On a heavy robot, an iron column turns over a fixed base. This piece hangs from the column and pushes a sliding end stop round its track. It sits in a blind bore in the column's underside, 65 mm across and 80 mm deep, with a machined land 80 mm across round the mouth. Heights are measured down from that land. The stop's upright pin, 50 mm thick, stands from 55 to 107 mm below. Fixed plates lie 91.7 mm below; screw heads 10 mm high stand on them, starting 31.5 mm outward from the bore's axis. In a crash the pin pushes sideways with 139 kN. 1,000 are needed a year.

The crash load decides this piece. It reaches 89 mm down, so it overlaps the pin by 34 mm, and the push acts 72 mm below the seat. 139 kN × 72 mm = 10 kN m, which gives 371 MPa in the 65 mm shank. That calls for tempered 42CrMo4, turned from bar.

- The shank is ground 0.09 mm over the bore and pressed in, so no thread carries the blow. At 79 mm long it stops short of the bore's floor.
- A 76 mm collar rests on the land and sets the depth. It ends 51 mm down, 4 mm above the pin.
- The tip is 60 mm across and passes the screw heads by 1.5 mm; a tip as thick as the collar would strike them.
- The end clears the plates by 2.7 mm.

The part in build123d (millimetres):

```python
"""Stop dog."""

import math
from types import SimpleNamespace as Sizes
from build123d import *

LEAD = 0.5  # lead-in chamfer
SEAL_LEAD = 1.2
TURNED_LEAD = 20
TIGHT = 0.03  # interference of a press fit
X, Y, Z = Vector(1, 0, 0), Vector(0, 1, 0), Vector(0, 0, 1)
TRACK_FLOOR = 136
SLIDER_H = 70
KEEPER_T = 15
DOG_R, DOG_SHANK, DOG_DEEP, DOG_D, DOG_TIP, DOG_TIP_L = 335, 65, 80, 76, 60, 38
COLUMN_SEAT = 305
FEATURES = []  # each machined feature as it is modelled, for the machine programs


def note(kind, **sizes):
    FEATURES.append(Sizes(kind=kind, **sizes))


def on(origin, normal, across=None):
    """The plane at origin that looks along normal."""
    return Plane(origin, across or (Y if abs(Vector(normal).X) > 0.99 else X), normal)


def outline(points):
    """A sketch through points; a third number rounds that corner."""
    with BuildSketch(mode=Mode.PRIVATE) as sketch:
        flat = [p[:2] for p in points]
        area = sum(a[0] * b[1] - a[1] * b[0] for a, b in zip(flat, flat[1:] + flat[:1]))
        Polygon(*(flat if area > 0 else flat[::-1]), align=None)
        for x, y, r in (p for p in points if len(p) == 3):
            fillet(sketch.vertices().sort_by_distance((x, y, 0))[0], r)
    return sketch.sketch


def round_solid(profile):
    return Solid.revolve((Plane.XZ * outline(profile)).face(), 360, Axis.Z)


def revolved(profile, plane=Plane.XY, points=((0, 0),), mode=Mode.ADD):
    """The profile (radius, height) revolved about the plane's normal at each point."""
    solid = round_solid(profile)
    add([plane * Pos(*p) * solid for p in points], mode=mode)


def contoured(profile):
    revolved(profile)
    note("turned", profile=profile)


def turned(start, outside, inside=(), lead=LEAD, seals=()):
    """A stepped round piece along z from start: (diameter, up to z) outside and inside, each outer corner chamfered; seals: the corners (diameter, z) that a seal passes."""
    def side(steps):
        return [(d / 2, z) for (d, end), begin in zip(steps, [start] + [s[1] for s in steps]) for z in (begin, end)]
    sharp = side(outside) + (side(inside)[::-1] if inside else [(0, outside[-1][1]), (0, start)])
    sharp = [p for k, p in enumerate(sharp) if p[0] or sharp[k - 1][0] or sharp[(k + 1) % len(sharp)][0]]
    profile = []
    for k, p in enumerate(sharp):
        come, go = Vector(p) - Vector(sharp[k - 1]), Vector(sharp[(k + 1) % len(sharp)]) - Vector(p)
        step = min(come.length, go.length)
        c = min(lead, step if step < 0.35 else 0.4 * step)
        ends = [Vector(p) - come.normalized() * c, Vector(p) + go.normalized() * c] if p[0] and come.cross(go).Z > 0 and c > 0.1 else [Vector(p)]
        if (2 * p[0], p[1]) in seals:
            ends = [Vector(p) + run.normalized() * (SEAL_LEAD / math.tan(math.radians(TURNED_LEAD)) if run.Y else SEAL_LEAD) for run in (-come, go)]
        profile += [(round(q.X, 3), round(q.Y, 3)) for q in ends]
    contoured(list(dict.fromkeys(profile)))


DOG_SEAT = on((0, DOG_R, COLUMN_SEAT + 8), -Z)

with BuildPart() as dog:
    length = DOG_SEAT.origin.Z - TRACK_FLOOR - SLIDER_H - KEEPER_T - 3
    turned(1 - DOG_DEEP, [(DOG_SHANK + 3 * TIGHT, 0), (DOG_D, length - DOG_TIP_L), (DOG_TIP, length)], lead=1)

result = dog.part
```
